We need the floor plate of a three-legged motion platform, 100 a year, for dusty indoor rooms. Datum: its middle.

Three steel pads, 155 mm radially by 200 mm wide, carry the legs. They are centred at radius 322.5, at 60, 180 and 300 degrees, and each has an 8 mm locating hole at radius 373. Each leg presses with up to 1.1 kN, and 500 N pushes sideways about 1 m up, so the plate must be held to concrete by M12 anchors. These are drilled upright with the legs on, and the legs cover the pads.

M5 screws come down from above. Motor drive: (54.6, 152.6), (103.4, 137.7). Earth wire: (158.4, 102.0). Braking resistor: (3.4, 235.9), (133.3, 160.9). Its guard: (-30.1, 229.9), (-8.1, 268.0), (144.8, 128.9), (166.8, 167.0).

Keep it light enough for one person to lift.

The pads bring their own thickness, so this plate only ties them together and spreads load into the floor. I laser cut it from 6 mm S235, and it weighs about 19 kg. Six millimetres also gives an M5 screw seven turns of thread, so the nine equipment holes are tapped straight into the plate.

The outline is a triangle with cut corners. Each short side is 270 mm long and 400 mm from the middle: the pad ends flush with it and has 35 mm of plate on either side for a weld. An 8 mm hole at radius 373 matches the pad's, so that a pin places it for welding.

Three 14 mm anchor holes lie in open plate, one beside each pad, at (-335, 138), (189, -128) and (48, 359). Two 120 mm square windows take out 1.4 kg. Everything is flat profile, and only the M5 threads need a second operation.

The part in CadQuery (millimetres):

```python
"""Base plate."""

import cadquery as cq

LEG_ANGLES = (180, 300, 60)
BASE_T, BASE_REACH, BASE_SIDE = 6, 400, 270  # the short sides lie BASE_REACH from the middle
WINDOW, WINDOW_X, WINDOW_Y = 120, -90, 150
PIN_D, PIN_R = 8, 373  # a pin in this hole places the pad for welding
ANCHOR_D, ANCHORS = 14, [(335, -138), (205, 100), (335, 138)]  # along and across each leg's line, from the middle
TOP_CORNER = 3
DRIVE_AT, DRIVE_TURN = (-54, -107), -17
DRIVE = cq.Location((*DRIVE_AT, BASE_T), (0, 0, DRIVE_TURN))
DRIVE_L = 270
EAR_L = 18
EAR_SLOT_IN = 8
EAR_SLOT_X = (28, 79)
DRIVE_SCREWS = [(x, DRIVE_L + EAR_L - EAR_SLOT_IN) for x in EAR_SLOT_X]
EARTH_AT = (142, 262)
RESISTOR = cq.Location((0, 0, 0), (0, 0, LEG_ANGLES[2])) * cq.Location((206, 40, BASE_T), (0, 0, 90))
RESISTOR_HOLES = 150
RESISTOR_SCREWS = [(side * RESISTOR_HOLES / 2, 0) for side in (-1, 1)]
GUARD_L = 186
GUARD_FOOT = 15
GUARD_SCREWS = [(x * (GUARD_L + GUARD_FOOT + 1) / 2, y * 22) for x in (-1, 1) for y in (-1, 1)]


def placed(frame, x, y):
    """The plate's (x, y) of a point given in a frame."""
    return (frame * cq.Location((x, y, 0))).toTuple()[0][:2]


def turned(angle, x, y):
    """The plate's (x, y) of a point given along and across a leg's line."""
    return placed(cq.Location((0, 0, 0), (0, 0, angle)), x, y)


BASE_HOLES = [placed(frame, x, y) for frame, places in ((DRIVE, (*DRIVE_SCREWS, EARTH_AT)), (RESISTOR, RESISTOR_SCREWS + GUARD_SCREWS)) for x, y in places]


def base_corners():
    return [turned(a, BASE_REACH, side * BASE_SIDE / 2) for a in sorted(LEG_ANGLES) for side in (-1, 1)]


windows = (
    cq.Workplane("XY")
    .pushPoints([(WINDOW_X, WINDOW_Y), (WINDOW_X, -WINDOW_Y)])
    .rect(WINDOW, WINDOW)
    .extrude(BASE_T)
    .edges("|Z")
    .fillet(1)
)

plate = (
    cq.Workplane("XY")
    .polyline(base_corners())
    .close()
    .extrude(BASE_T)
    .edges("|Z")
    .fillet(TOP_CORNER)
    .cut(windows)
    .faces(">Z")
    .workplane(origin=(0, 0, BASE_T))
    .polarArray(PIN_R, LEG_ANGLES[0], 360, 3)
    .hole(PIN_D)
    .pushPoints([turned(a, *place) for a, place in zip(LEG_ANGLES, ANCHORS)])
    .hole(ANCHOR_D)
    .pushPoints(BASE_HOLES)
    .hole(5)  # M5 for the drive, the earth wire, the resistor and its guard
)

result = plate
```
